Needed: a terminal that brings a connection out of a disc winding, near its rim, to a bolted joint. 1,350 a year.

- It joins an aluminium strip 35.7 wide, lying flat on one turn. More turns are wound over the joint afterwards.
- The bolt, M6, is 68 outward from that turn's surface, and its axis is parallel to the coil's.
- A conical washer, 18 across, bears on one side and a cable lug on the other.
- The next disc's face is 10 from this one. The part passes through that gap, with tape round it.
- It is lashed to the disc's rim 58 inward from the bolt.
- Current: 39.7 A, on a winding that averages up to 155 °C.
- A fitter may push with 50 N at the bolt, along the coil's axis, without leaving a bend.

The strip is aluminium, so the tab is too: 1350 in the half-hard state, which can be cold pressure welded and so keeps its temper. It is laser cut, bent once and tinned for the bolted joint.

The push decides the thickness. From bolt to lashing is 58 mm, and a section 25 x 3 has a modulus of 25 × 3² / 6 = 37.5 mm³, so the stress is 50 × 58 / 37.5 = 77 MPa against a yield of about 95. At 2 mm it would be 174 MPa. The current needs far less: 39.7 / 75 = 0.5 A/mm².

The foot reaches 33 across the 35.7 strip. The bend, R3 inside, stays outside the disc, so the riser stands 3 off its face and fills the gap only to 6 of the 10 mm. The end runs 10 past the middle of the 6.4 hole, enough for the washer. Free corners are R4 to spare the insulation.

The model, in FreeCAD:

```python
"""Rim shift tab."""

import math

import FreeCAD as App
import Part
from FreeCAD import Vector

TAB_W = 25
TAB_T = 3
TAB_END = 10
TAB_HOLE = 6.4
TAB_CORNER = 4
TAB_FOOT, TAB_BEND = 36, 3  # half hard (H14); the foot is cold pressure welded across one turn, and the bend lies outside the disc
TAB_REACH = {"Start tab": 105, "Inner shift tab": 99, "Middle shift tab": 89, "Outer shift tab": 78, "Rim shift tab": 68, "Finish tab": 61}  # turn to hole


def tab_side(name, end, cover=0):
    """A tab from its foot to end, seen on its edge and grown by cover. The origin is the bolt's hole."""
    under, over = -TAB_REACH[name] - cover, TAB_T - TAB_REACH[name] + cover
    inner, outer = TAB_BEND - cover, TAB_BEND + TAB_T + cover
    bend = Vector(over + inner, 0, -TAB_BEND)  # both bend radii share this centre
    diagonal = Vector(-math.sqrt(0.5), 0, math.sqrt(0.5))

    foot_under = Vector(under, 0, -TAB_FOOT)
    foot_over = Vector(over, 0, -TAB_FOOT)
    end_top = Vector(end, 0, TAB_T + cover)
    end_bottom = Vector(end, 0, -cover)
    outer_foot = Vector(under, 0, bend.z)
    outer_top = Vector(bend.x, 0, TAB_T + cover)
    inner_foot = Vector(over, 0, bend.z)
    inner_bottom = Vector(bend.x, 0, -cover)

    edges = [
        Part.LineSegment(foot_under, outer_foot).toShape(),
        Part.Arc(outer_foot, bend + diagonal * outer, outer_top).toShape(),
        Part.LineSegment(outer_top, end_top).toShape(),
        Part.LineSegment(end_top, end_bottom).toShape(),
        Part.LineSegment(end_bottom, inner_bottom).toShape(),
        Part.Arc(inner_bottom, bend + diagonal * inner, inner_foot).toShape(),
        Part.LineSegment(inner_foot, foot_over).toShape(),
        Part.LineSegment(foot_over, foot_under).toShape(),
    ]
    return Part.Face(Part.Wire(edges))


name = "Rim shift tab"

side = tab_side(name, TAB_END).translated(Vector(0, -TAB_W / 2, 0))
tab = side.extrude(Vector(0, TAB_W, 0))

# The corners at the tab's end and at the bottom of its foot
corners = []
for e in tab.Edges:
    c = e.CenterOfMass
    on_side = abs(abs(c.y) - TAB_W / 2) < 1e-4
    if on_side and (abs(c.x - TAB_END) < 1e-4 or abs(c.z + TAB_FOOT) < 1e-4):
        corners.append(e)
tab = tab.makeFillet(TAB_CORNER, corners)

hole = Part.makeCylinder(TAB_HOLE / 2, TAB_T + 2, Vector(0, 0, -1))

result = tab.cut(hole)
Part.show(result)
```
